Thirty lids a year are needed to cover a drone's flight-controller board and clamp it to a base below. The datum is the centre of the base's 54 × 58 mm outline, at the board's top face; for y above −5 the outline's front steps back from x 27 to x 21. The base's rim ends 0.3 mm below the board's top face. M2.5 screws come up at (−20.5, ±22.5), (14.5, 22.5) and (20.5, −22.5) and stand 3 mm above the board. Latching sockets 4.3 mm high stand at the board's edge: 18.3 mm wide at the front, centred on y 8; 10.8 and 8.3 mm wide at the rear, on y −9 and 9; and 9.5 mm wide on the −y side, on x −8. A USB socket on that side, at x 7, takes a plug grip 11 mm wide. Fingers must reach the latches.

The plugs set the height. Each opening is 7 mm high, which leaves 2.7 mm over a 4.3 mm socket for a fingernail on the latch. The lid is 9.4 mm tall, so a 2.4 mm band joins the walls above the openings. The openings are 0.7 mm wider than the sockets on each side, and 11.5 mm wide for the USB grip.

Four bosses, 7.5 mm across, run from the roof down to the board and press it onto the base. Each has a 3.5 mm hole, 5.5 mm deep, for a 4 mm threaded insert with room beneath for displaced plastic.

Walls and roof are 1.6 mm PA12. The lid is powder-printed on its top face, which has a 0.8 mm chamfer round the edge.

The part in FreeCAD (millimetres):

```python
"""Case lid, in its place on the base: z = 0 is the base's underside, 6.6 mm below the datum at the board's top face."""

import FreeCAD as App
import Part
from FreeCAD import Vector

M25_INSERT, M25_INSERT_L = 3.5, 4
INSERT_ROOM = 1.5  # under each insert
CASE_L, CASE_W, CASE_H, CASE_WALL, CASE_CORNER = 54, 58, 16, 1.6, 3
CASE_STEP, CASE_STEP_Y = 6, -5
BOARD_Z = 5
BOARD_T = 1.6
BOARD_GAP = 0.6
BOARD_TOP = BOARD_Z + BOARD_T
CASE_SCREWS = ((-20.5, -22.5), (-20.5, 22.5), (14.5, 22.5), (20.5, -22.5))
CASE_BOSS_D = 7.5
BOARD_FRONT = CASE_L / 2 - CASE_STEP - CASE_WALL - BOARD_GAP
BOARD_REAR = -CASE_L / 2 + CASE_WALL + BOARD_GAP
BOARD_SIDE = CASE_W / 2 - CASE_WALL - BOARD_GAP
GH_SETBACK = 0.8
PORT_PLAY, PORT_H = 0.7, 7  # leaves a fingernail's room over each latch
USB_GRIP_W = 11.5
PORTS = {
    "motors": (BOARD_FRONT - GH_SETBACK, 8, 0, 18.3, 4.1, 4.3),  # JST GH, 12 pins
    "power": (BOARD_REAR + GH_SETBACK, -9, 180, 10.8, 4.1, 4.3),  # JST GH, 6 pins
    "radio": (BOARD_REAR + GH_SETBACK, 9, 180, 8.3, 4.1, 4.3),  # JST GH, 4 pins
    "alarm": (-8, GH_SETBACK - BOARD_SIDE, -90, 9.5, 4.1, 4.3),  # JST GH, 5 pins
    "usb": (7, -BOARD_SIDE, -90, 7.5, 5, 2.6),  # USB micro-B
}


def case_plan(inset, corner):
    """The case seen from above, stepped back where the motor socket stands."""
    x, y, step = CASE_L / 2 - inset, CASE_W / 2 - inset, CASE_STEP_Y - inset
    corners = [(-x, -y), (x, -y), (x, step), (x - CASE_STEP, step), (x - CASE_STEP, y), (-x, y)]
    points = [Vector(px, py, BOARD_TOP) for px, py in corners]
    arcs = []
    for i, point in enumerate(points):
        before, after = points[i - 1], points[(i + 1) % len(points)]
        start = point + (before - point).normalize() * corner
        end = point + (after - point).normalize() * corner
        centre = start + end - point
        middle = centre + (point - centre).normalize() * corner
        arcs.append((start, middle, end))
    edges = []
    for i, (start, middle, end) in enumerate(arcs):
        edges.append(Part.Arc(start, middle, end).toShape())
        edges.append(Part.LineSegment(end, arcs[(i + 1) % len(arcs)][0]).toShape())
    return Part.Face(Part.Wire(edges))


def port_place(name):
    """On the board's top, at the socket's mouth, with +x pointing out of the case."""
    x, y, facing = PORTS[name][:3]
    return App.Placement(Vector(x, y, BOARD_TOP), App.Rotation(Vector(0, 0, 1), facing))


lid = case_plan(0, CASE_CORNER - 0.5).extrude(Vector(0, 0, CASE_H - BOARD_TOP))
lid = lid.makeChamfer(0.8, [e for e in lid.Edges if e.CenterOfMass.z > CASE_H - 0.01])
lid = lid.cut(case_plan(CASE_WALL, 1).extrude(Vector(0, 0, CASE_H - BOARD_TOP - CASE_WALL)))

screws = [Vector(x, y, BOARD_TOP) for x, y in CASE_SCREWS]
lid = lid.fuse([Part.makeCylinder(CASE_BOSS_D / 2, CASE_H - BOARD_TOP - CASE_WALL, p) for p in screws])
lid = lid.removeSplitter()
lid = lid.cut([Part.makeCylinder(M25_INSERT / 2, M25_INSERT_L + INSERT_ROOM, p) for p in screws])

for name, (*_, width, _, _) in PORTS.items():
    length = 4 * CASE_WALL
    opening = USB_GRIP_W if name == "usb" else width + 2 * PORT_PLAY
    port = Part.makeBox(length, opening, PORT_H, Vector(-length / 2, -opening / 2, 0))
    lid = lid.cut(port.transformed(port_place(name).toMatrix()))

result = lid.removeSplitter()
Part.show(result)
```
